This link joins the shoulder and elbow of a long camera robot. Its axes are parallel, 1,150 mm apart. Datum: the shared plane of both reducer faces.

- Shoulder reducer: pilot 280 mm in diameter, 25 long; sixteen M12 on a 304 circle, 30 of thread.
- Elbow reducer, same side: pilot 208, 20 long; twelve M10 on a 226 circle, 25 of thread.
- Peak torque: 7,800 N m at the shoulder, and 4,900 N m sideways from the pan drive.
- A 23 mm cable bundle runs inside and leaves at the elbow through the reducer side, rolling along an arc of 137 radius, 80° either way.
- Hands must reach both reducers from behind.
- End stops strike radial faces round each axis: shoulder at 134° and 191°, elbow at 165° and 206° from the link's line, out to about 204 radius.
- The forearm, 98 in radius, passes with its axis 132 in front of the datum.
- Also fastened to the link: a cover behind each axis, by six M5 on a 214 circle; a cable guide round the elbow reducer, by three M5 on a 274 circle; a cable clip and an earth terminal, by one M6 each beside the elbow's hand hole; a lifting sling, by one M10.
- Mastering gauges with 4 mm pins set the zero of both axes: one hole at the shoulder, two at the elbow, 70 apart.

Quantity: 40 yearly.

A hollow link with curved walls and thick bolt faces is a casting, and 40 a year suits a sand mould with one long core. I choose A356, heat treated to T6 before machining. The core rests in the two reducer bores and in 160 mm hand holes opposite them.

At mid-length the section is 174 deep and 108 thick, with 14 mm walls. As a plain box it sees about 25 MPa at the shoulder's peak and 22 MPa sideways.

Metal under the bolt faces is 42 mm at the shoulder and 36 at the elbow, which holds the drilled depths of 38 and 33.

The harness slot is 25 wide. Its ends are the weak place, at an estimated 99 MPa sideways, to be checked with strain gauges. T6 yields at 165.

Stop lugs are cast on both hubs and their flanks milled radial. They stand 24 proud of the datum, 10 clear of the forearm.

The part in CadQuery (millimetres):

```python
"""Upper arm. The origin lies on the shoulder's axis (J2), and x runs to the elbow's (J3). The brief's datum is z = -132; the reducer faces look toward +z."""

import math
import cadquery as cq

PITCH = {10: 1.5, 12: 1.75}
ZERO_PIN = (4, 6)  # of the mastering gauge: diameter, depth


def polar(r, angle, centre=(0, 0)):
    return centre[0] + r * math.cos(math.radians(angle)), centre[1] + r * math.sin(math.radians(angle))


def ring(r, angles, start=0, centre=(0, 0)):
    """Points on a circle: so many, evenly spaced, or at the angles listed."""
    if isinstance(angles, int):
        angles = [360 * k / angles for k in range(angles)]
    return [polar(r, start + a, centre) for a in angles]


def top(z, at=(0, 0)):
    return cq.Workplane("XY", origin=(*at, z))


def radial(r, azimuth, z, centre=(0, 0)):
    """The plane that touches a cylinder about z, looking outward."""
    return cq.Workplane(cq.Plane((*polar(r, azimuth, centre), z), (*polar(1, azimuth + 90), 0), (*polar(1, azimuth), 0)))


UPPER_ARM = 1150
STOCK, DRAFT = 3, 1.5  # on castings
CAST_BREAK = 1
O_RING_LEAD = (20, 3)  # angle and length of the lead-in that opens a bore wider than its O-ring


def play(d):
    """Clearance of a pilot: the tolerances of its two faces together."""
    return round(0.011 * math.sqrt(d), 2)


def pilot_bore(d):
    """Diameter of the bore for a bought unit's h7 pilot."""
    return round(d + play(d) - 0.04, 2)


# The reducers of J2 and J3
PILOTS = ((140, 25), (104, 20))  # radius, length
J2_CASE_BOLTS, J3_CASE_BOLTS = (152, 16, 12), (113, 12, 10)  # radius, count, thread

ARM_NEAR, ARM_FAR, ARM_MID, ARM_HUB_R, ARM_WALL = -132, -250, -192, 165, 14
ARM_ROWS = [(x, y0, y1, -246, -138, 6, ARM_MID) for x, y0, y1 in (
    (40, -150, 152), (125, -118, 150), (215, -76, 143), (300, -44, 141), (400, -33, 141), (560, -33, 141),
    (700, -38, 139), (790, -56, 135), (915, -93, 122), (1030, -130, 124), (1120, -153, 146))]
HAND_HOLE_R = 80
ARM_PAD_R = 120
ARM_LEDGE_R, ARM_FLOOR_Z, ARM_LEDGE_HOLE_R = 101, ARM_FAR + 14, 92  # a sunk ledge round each hand hole
SHOULDER_AT, ELBOW_AT = (0, 0), (UPPER_ARM, 0)
ARM_DOG_Z, J2_LUG_R, J2_LUG, J3_EAR = -108, 205, (134, 191), (186, 289)  # lug: the angles of its flanks; ear: radius, angle
J3_LUG_R = 204
J3_LUG = (165, 206)
ARM_LUGS = [(SHOULDER_AT, J2_LUG_R, J2_LUG), (ELBOW_AT, J3_LUG_R, J3_LUG)]
LUG_BORE_R = (ARM_HUB_R + 1, ARM_HUB_R + 4)  # inside the lugs of J2 and J3; the second leaves room for the forearm's housing, which flares as it passes
ARM_RIM_R, ARM_RIMS = ARM_HUB_R - 1.5, [(at, (b + 5, a + 355)) for at, _, (a, b) in ARM_LUGS]  # the reducer faces' open rims, from one side of the lug round to the other
ARM_COVER_POINTS = ring(107, 6)
ARM_BOLT_RINGS = (42, 36)  # the metal under the faces of J2 and J3
SLING_AT = (246, 34)
LOOP_R = 137
LOOP_SLOT = (25, (-80, 80))
LOOP_SLOT_Z = ARM_NEAR - 21
GUIDE_POINTS = ring(LOOP_R, [115, 180, 245])
ZERO_SPREAD = 70  # of the mastering gauge's two fixed pins


def turned(profile, at=(0, 0)):
    """Revolves an (r, z) profile about z."""
    return cq.Workplane("XZ", origin=(*at, 0)).polyline(profile).close().revolve()


def seat(r, mouth, floor, at, lead):
    """A bore with a lead-in at its mouth."""
    angle, length = lead
    return turned([(0, mouth), (r + length * math.tan(math.radians(angle)), mouth), (r, mouth - length), (r, floor), (0, floor)], at)


def sector(on, r0, r1, a0, a1):
    mid = (a0 + a1) / 2
    return (
        on.moveTo(*polar(r0, a0))
        .lineTo(*polar(r1, a0))
        .threePointArc(polar(r1, mid), polar(r1, a1))
        .lineTo(*polar(r0, a1))
        .threePointArc(polar(r0, mid), polar(r0, a0))
        .close()
    )


def drill(body, on, at, d, depth, pitch=0):
    """Cuts a hole pattern. Threads are plain at their major diameter; blind ones, given by their pitch, are drilled three pitches deeper."""
    body = body.cut(on.pushPoints(at).circle(d / 2).extrude(-depth))
    if pitch:
        body = body.cut(on.pushPoints(at).circle(round(d - pitch, 1) / 2).extrude(-depth - 3 * pitch))
    return body


def blend(body, feature, radius):
    """Joins a feature to the body and rounds the edges in which it meets the rest."""
    old = cq.Compound.makeCompound(body.edges().vals() + feature.edges().vals())

    def is_new(edge):
        return cq.Vertex.makeVertex(*edge.positionAt(0.5).toTuple()).distance(old) > 1e-3

    return body.union(feature).edges().filter(is_new).fillet(radius)


def break_rim(body, r, z, at, angles):
    """Chamfers a casting's round rim at its faced upper end between two angles, where it runs out in a cone."""
    c, (start, end) = CAST_BREAK, angles
    vee = [(r + c, z - 2 * c), (r - 2 * c, z + c), (r + 4 * c, z + c)]
    groove = cq.Workplane("XZ").polyline(vee).close().revolve(end - start, (0, 0, 0), (0, 1, 0))
    body = body.cut(groove.rotate((0, 0, 0), (0, 0, 1), start).translate((*at, 0)))
    for angle, turn in zip(angles, (1, -1)):
        cone = (
            cq.Workplane("XZ")
            .polyline([*vee[:2], (r + c, z + c)])
            .close()
            .revolve(180, (r + c, 0, 0), (r + c, turn, 0))
        )
        body = body.cut(cone.rotate((0, 0, 0), (0, 0, 1), angle).translate((*at, 0)))
    return body


def section(x, y0, y1, z0, z1, n, mid):
    """A full, rounded outline across x, which leans in from its widest line by the draft."""
    y, half, edges = (y0 + y1) / 2, (y1 - y0) / 2, []
    for high in (z1 - mid, z0 - mid):
        lean = math.tan(math.radians(DRAFT + 0.5)) * abs(high)
        turns = [k * math.pi / 400 for k in range(401)]
        rise = [abs(math.sin(t)) ** (2 / n) if 0 < k < 400 else 0 for k, t in enumerate(turns)]
        fine = [cq.Vector(x, y + (half - lean * r) * math.copysign(abs(math.cos(t)) ** (2 / n), math.cos(t)), mid + high * r) for t, r in zip(turns, rise)]
        run = [0]
        for a, b in zip(fine, fine[1:]):
            run.append(run[-1] + (b - a).Length)
        points = [fine[0]]
        for k in range(1, 16):
            s = run[-1] * k / 16
            i = sum(length <= s for length in run) - 1
            points.append(fine[i] + (fine[i + 1] - fine[i]) * ((s - run[i]) / (run[i + 1] - run[i])))
        points.append(fine[-1])
        ways = [cq.Vector(0, -lean, way * high).normalized() * (run[-1] / 16) for way in (1, -1)]
        edges.append(cq.Edge.makeSpline(points, tangents=ways, parameters=list(range(17)), scale=False))
    return cq.Wire.assembleEdges(edges)


def flowing(rows, wall=0, count=22):
    """A smooth solid along x through the rows, or the room inside its wall."""
    rows = [(x, y0 + wall, y1 - wall, z0 + wall, z1 - wall, n, mid) for x, y0, y1, z0, z1, n, mid in rows]
    rates = [[(v - u) / (b[0] - a[0]) for u, v in zip(a, b)] for a, b in zip(rows, rows[1:])]
    slopes = [rates[0], *([2 * p * q / (p + q) if p * q > 0 else 0 for p, q in zip(a, b)] for a, b in zip(rates, rates[1:])), rates[-1]]
    wires = []
    for i in range(count):
        x = rows[0][0] + (rows[-1][0] - rows[0][0]) * i / (count - 1)
        k = min(sum(r[0] <= x for r in rows), len(rows) - 1) - 1
        h = rows[k + 1][0] - rows[k][0]
        t = (x - rows[k][0]) / h
        wires.append(section(*((1 + 2 * t) * (1 - t) ** 2 * a + t * (1 - t) ** 2 * h * p + t * t * (3 - 2 * t) * b + t * t * (t - 1) * h * q for a, b, p, q in zip(rows[k], rows[k + 1], slopes[k], slopes[k + 1]))))
    return cq.Workplane(obj=cq.Solid.makeLoft(wires))


def lug(centre, r, angles, z0, z1):
    """A sector on a hub's rim, drafted both ways from the parting."""
    wires = []
    for z in (z0, ARM_MID, z1):
        lean = abs(z - ARM_MID) * math.tan(math.radians(2))
        wires.append(sector(top(z, centre), 146 + lean, r - lean, angles[0] + lean / 2.5, angles[1] - lean / 2.5).val())
    return cq.Workplane(obj=cq.Solid.makeLoft(wires, True))


def hub(at):
    r = ARM_HUB_R
    return (
        cq.Workplane("XZ", origin=(*at, 0))
        .moveTo(0, ARM_FAR + STOCK)
        .lineTo(ARM_LEDGE_R - 2, ARM_FAR + STOCK)
        .lineTo(ARM_LEDGE_R, ARM_FAR - STOCK)
        .lineTo(ARM_PAD_R, ARM_FAR - STOCK)
        .lineTo(ARM_PAD_R + 3, ARM_FAR + 2)
        .lineTo(r - 26, ARM_FAR + 2)
        .threePointArc((r - 8.3, ARM_FAR + 9), (r - 1, ARM_FAR + 27))
        .lineTo(r, ARM_MID)
        .lineTo(r - 1.6, ARM_NEAR + STOCK)
        .lineTo(0, ARM_NEAR + STOCK)
        .close()
        .revolve()
    )


def arm_blank():
    blank = flowing(ARM_ROWS)
    for at in (SHOULDER_AT, ELBOW_AT):
        blank = blend(blank, hub(at), 6)
    blank = blank.union(lug(SHOULDER_AT, J2_LUG_R, (J2_LUG[0] - 2, J2_LUG[1] + 2), ARM_MID - 30, ARM_DOG_Z))  # meets the shoulder's end stop
    blank = blank.union(lug(ELBOW_AT, J3_LUG_R, (J3_LUG[0] - 2, J3_LUG[1] + 2), ARM_MID - 10, ARM_DOG_Z))  # the stop of J3
    ear = lug(ELBOW_AT, J3_EAR[0], (J3_EAR[1] - 17, J3_EAR[1] + 17), ARM_MID - 40, ARM_MID + 40)  # takes the fixed pins of J3's mastering gauge
    blank = blend(blank, ear, 6)
    # The pad for the lifting sling
    pad = top(ARM_NEAR - 14, SLING_AT).placeSketch(cq.Sketch().rect(80, 80).vertices().fillet(6)).extrude(20, taper=8)
    return blend(blank, pad, 5)


def arm_room():
    floor, roofs = ARM_FLOOR_Z, [ARM_NEAR - t for t in ARM_BOLT_RINGS]
    room = flowing(ARM_ROWS, ARM_WALL)
    for at, roof in zip((SHOULDER_AT, ELBOW_AT), roofs):
        room = room.cut(top(roof - 1, at).circle(ARM_HUB_R + 6).extrude(1 - roof))
    for at, roof, (pilot, _) in zip((SHOULDER_AT, ELBOW_AT), roofs, PILOTS):
        room = room.union(turned([(0, ARM_FAR - 10), (HAND_HOLE_R, ARM_FAR - 10), (HAND_HOLE_R, floor), (138, floor), (150, floor + 12), (150, roof), (pilot - 4, roof), (pilot - 4, ARM_NEAR + 10), (0, ARM_NEAR + 10)], at))
    roof = roofs[1]
    return room.union(turned([(124, roof - 2), (150, roof - 2), (150, roof + 16), (145, roof + 21), (129, roof + 21), (124, roof + 16)], ELBOW_AT))  # keeps the walls even round J3's bolt ring


arm = arm_blank().cut(arm_room())
for at, (pilot, length), bore in zip((SHOULDER_AT, ELBOW_AT), PILOTS, LUG_BORE_R):
    arm = arm.cut(top(ARM_NEAR, at).circle(bore).extrude(40))
    arm = arm.cut(top(ARM_FAR, at).circle(ARM_HUB_R).extrude(-10))
    arm = arm.cut(seat(pilot_bore(2 * pilot) / 2, ARM_NEAR, ARM_NEAR - length - 2, at, O_RING_LEAD))
for at, r, flanks in ARM_LUGS:  # their flanks are milled radial
    for flank, way in zip(flanks, (-1, 1)):
        arm = arm.cut(sector(top(ARM_NEAR, at), ARM_HUB_R, r + 5, *sorted((flank, flank + 5 * way))).extrude(30))
for at, angles in ARM_RIMS:
    arm = break_rim(arm, ARM_RIM_R, ARM_NEAR, at, angles)

width, (start, end) = LOOP_SLOT
inner, outer, middle = LOOP_R - width / 2, LOOP_R + width / 2, (start + end) / 2
arm = arm.cut(
    top(ARM_NEAR, ELBOW_AT)
    .moveTo(*polar(outer, start))
    .threePointArc(polar(outer, middle), polar(outer, end))
    .threePointArc(polar(width / 2, end + 90, polar(LOOP_R, end)), polar(inner, end))
    .threePointArc(polar(inner, middle), polar(inner, start))
    .threePointArc(polar(width / 2, start - 90, polar(LOOP_R, start)), polar(outer, start))
    .close()
    .extrude(LOOP_SLOT_Z - ARM_NEAR)
)

# The reducers' case bolts
for at, (r, count, thread), depth in ((SHOULDER_AT, J2_CASE_BOLTS, 33), (ELBOW_AT, J3_CASE_BOLTS, 28)):
    arm = drill(arm, top(ARM_NEAR, at), ring(r, count, 180 / count), thread, depth, PITCH[thread])
arm = drill(arm, top(ARM_NEAR, ELBOW_AT), GUIDE_POINTS, 5, 16)
# Clip and earth
ledge = ARM_FLOOR_Z - ARM_FAR - STOCK
arm = drill(arm, top(ARM_FLOOR_Z, ELBOW_AT), ring(ARM_LEDGE_HOLE_R, [160, 205]), 6, ledge)
# The covers' screws enter from below
for at in (SHOULDER_AT, ELBOW_AT):
    arm = drill(arm, top(ARM_FAR + 14, at), ARM_COVER_POINTS, 5, 14)
arm = drill(arm, top(ARM_NEAR + 6), [SLING_AT], 10, 14, PITCH[10])
# These hold the casting on its fixture
arm = drill(arm, top(ARM_FLOOR_Z), ring(ARM_LEDGE_HOLE_R, 6) + ring(ARM_LEDGE_HOLE_R, [0, 60, 120, 182, 240, 300], centre=ELBOW_AT), 8.5, ledge)
# The hole on one side of a joint, which the mastering gauge's sliding pin enters only at that axis's zero
arm = drill(arm, radial(ARM_HUB_R, 270, ARM_NEAR - 18), [(0, 0)], *ZERO_PIN)
# The two holes on the joint's other side take the gauge's fixed pins, so that it can't swivel
arm = drill(
    arm,
    radial(*J3_EAR, ARM_MID + 22, ELBOW_AT),
    [(-ZERO_SPREAD / 2, 0), (ZERO_SPREAD / 2, 0)],
    ZERO_PIN[0],
    ZERO_PIN[1] + math.ceil(ZERO_SPREAD ** 2 / (8 * J3_EAR[0])),
)

result = arm
```
